Design the ring that holds a punch tool's stripper plate in the guide's mouth and passes 6.05 kN to it. From that mouth, the guide is bored 104 mm up to height 28, then 93 mm to 34. The plate is 98.96 mm across, its top at height 9, and is keyed by a 3 x 8 mm dowel at radius 47.5, 70°. An 88.97 mm punch flange slides through. Two sprung buttons, 13.96 mm across, bottom at radius 45.4 (height 19.5; 40 and 220°). Released, the ring drops 5 mm, pushed by four springs 3.6 mm across and 16 mm long, until it meets 5.02 mm pins reaching in to radius 49.4 (height 16; -22.5 and 157.5°); these are later driven inward for service. Four clips, 8 mm wide, lie at radius 49.7 up to height 26, each on an M3 x 5 screw at height 22 (10, 100, 190 and 280°). 1,000 a year.

The ring continues the guide's 89 mm bore down to the plate, so I turn it from 42CrMo4 tube, mill and drill it, then grind the bore and the outside, 103.97 mm with a 92.97 mm skirt. Soft jaws hold it, since the skirt is only 2 mm thick. The shoulder between the two diameters takes the 6.05 kN from the guide.

Four bays, 18 mm wide, give the clips a flat seat and room to spread. The button cups are 14 mm across and leave 0.9 mm of wall to the bore.

Two slots, 5.2 mm wide, let the ring drop 5 mm before it meets the pins. At their upper ends a 5.2 mm hole goes on through to the bore, so with the ring dropped the pins can be driven inward and the ring taken out. The four push-out springs stand in 4 mm holes, 16 mm deep and open at the top. The dowel's hole is 6 mm deep in the plate's seat.

CAD program (CadQuery, mm):

```python
"""Stripper ring."""

from math import cos, radians, sin
import cadquery as cq

CLOSE = 0.03
PLAY = 0.2
EDGE = 0.5
GUIDE_BORE = 89
NEST_D, NEST_H = 104, 28  # room for the stripper ring
SKIRT_D, SKIRT_TOP = 93, 34  # room for its skirt
BUTTON_Z = 19.5
BUTTON_ANGLES = (40, 220)
RETAINER_D, RETAINER_Z, RETAINER_ANGLES = 5, 16, (-22.5, 157.5)
RETAINER_L = 5.5
STRIPPER_D = 99
STRIPPER_T = 12
STRIPPER_PROUD = 3
INDEX_D = 3
INDEX_R = 47.5
INDEX_AT = 70
INDEX_HOLE_H = 6
RING_RIM, RING_SEAT, RING_TOP = 4.5, STRIPPER_T - STRIPPER_PROUD, SKIRT_TOP - EDGE
RING_D, RING_SKIRT_D, EJECT = NEST_D - CLOSE, SKIRT_D - CLOSE, 5
EJECTOR_HOLE, EJECTOR_R, EJECTOR_L, EJECTOR_ANGLES = 4, 49, 16, (55, 145, 235, 325)
CUP_D = 14
CUP_FLOOR = 45.4
RETAINER_SLOT_W, RETAINER_SLOT_Z, RETAINER_FLOOR = RETAINER_D + PLAY, RETAINER_Z - PLAY / 2, 49
CLIP_H = 26
CLIP_R = 49.7
CLIP_ANGLES = (10, 100, 190, 280)
CLIP_SCREW, CLIP_SCREW_L, CLIP_SCREW_Z = 3, 5, 22
BAY_W, BAY_CORNER, BAY_TOP = 18, 4.5, CLIP_H + EDGE


def radial(angle, r, z):
    """A workplane at radius r that faces away from the tool's axis, its x pointing up."""
    c, s = cos(radians(angle)), sin(radians(angle))
    return cq.Workplane(cq.Plane(origin=(r * c, r * s, z), xDir=(0, 0, 1), normal=(c, s, 0)))


def polar(r, angles):
    return [(r * cos(radians(a)), r * sin(radians(a))) for a in angles]


# half section, with its chamfers
ring = (
    cq.Workplane("XZ")
    .polyline([
        (STRIPPER_D / 2 + EDGE, RING_RIM),
        (RING_D / 2, RING_RIM),
        (RING_D / 2, NEST_H - EDGE),
        (RING_D / 2 - EDGE, NEST_H),
        (RING_SKIRT_D / 2, NEST_H),
        (RING_SKIRT_D / 2, RING_TOP - EDGE),
        (RING_SKIRT_D / 2 - EDGE, RING_TOP),
        (GUIDE_BORE / 2 + EDGE, RING_TOP),
        (GUIDE_BORE / 2, RING_TOP - EDGE),  # carries the guide's bore on down to the plate
        (GUIDE_BORE / 2, RING_SEAT),
        (STRIPPER_D / 2, RING_SEAT),
        (STRIPPER_D / 2, RING_RIM + EDGE),
    ])
    .close()
    .revolve(360, (0, 0, 0), (0, 1, 0))
)

bay = (
    cq.Workplane("XY")
    .center(CLIP_R + BAY_W / 2, 0)
    .rect(BAY_W, BAY_W)
    .extrude(BAY_TOP)
    .edges("|Z")
    .fillet(BAY_CORNER)
)
bay_foot = cq.Workplane("XY").center(CLIP_R, 0).rect(BAY_W, BAY_W).extrude(RING_SEAT)
for a in CLIP_ANGLES:
    ring = ring.cut(bay.rotate((0, 0, 0), (0, 0, 1), a))
    ring = ring.cut(bay_foot.rotate((0, 0, 0), (0, 0, 1), a))
    ring = ring.cut(radial(a, CLIP_R, CLIP_SCREW_Z).circle(CLIP_SCREW / 2).extrude(-2 * CLIP_SCREW_L))

for a in BUTTON_ANGLES:
    ring = ring.cut(radial(a, CUP_FLOOR, BUTTON_Z).circle(CUP_D / 2).extrude(CUP_D))

for a in RETAINER_ANGLES:
    ring = ring.cut(
        radial(a, RETAINER_FLOOR, RETAINER_SLOT_Z + EJECT / 2)
        .slot2D(EJECT + RETAINER_SLOT_W, RETAINER_SLOT_W)
        .extrude(RETAINER_L)
    )
    # for service, the pins are driven on through the ejected ring
    ring = ring.cut(
        radial(a, 0, RETAINER_SLOT_Z + EJECT).circle(RETAINER_SLOT_W / 2).extrude(RETAINER_FLOOR)
    )

ring = ring.cut(
    cq.Workplane("XY", origin=(0, 0, RING_SEAT))
    .pushPoints(polar(INDEX_R, [INDEX_AT]))
    .circle(INDEX_D / 2)
    .extrude(INDEX_HOLE_H)
)
ring = ring.cut(
    cq.Workplane("XY", origin=(0, 0, NEST_H))
    .pushPoints(polar(EJECTOR_R, EJECTOR_ANGLES))
    .circle(EJECTOR_HOLE / 2)
    .extrude(-EJECTOR_L)
)

result = ring
```
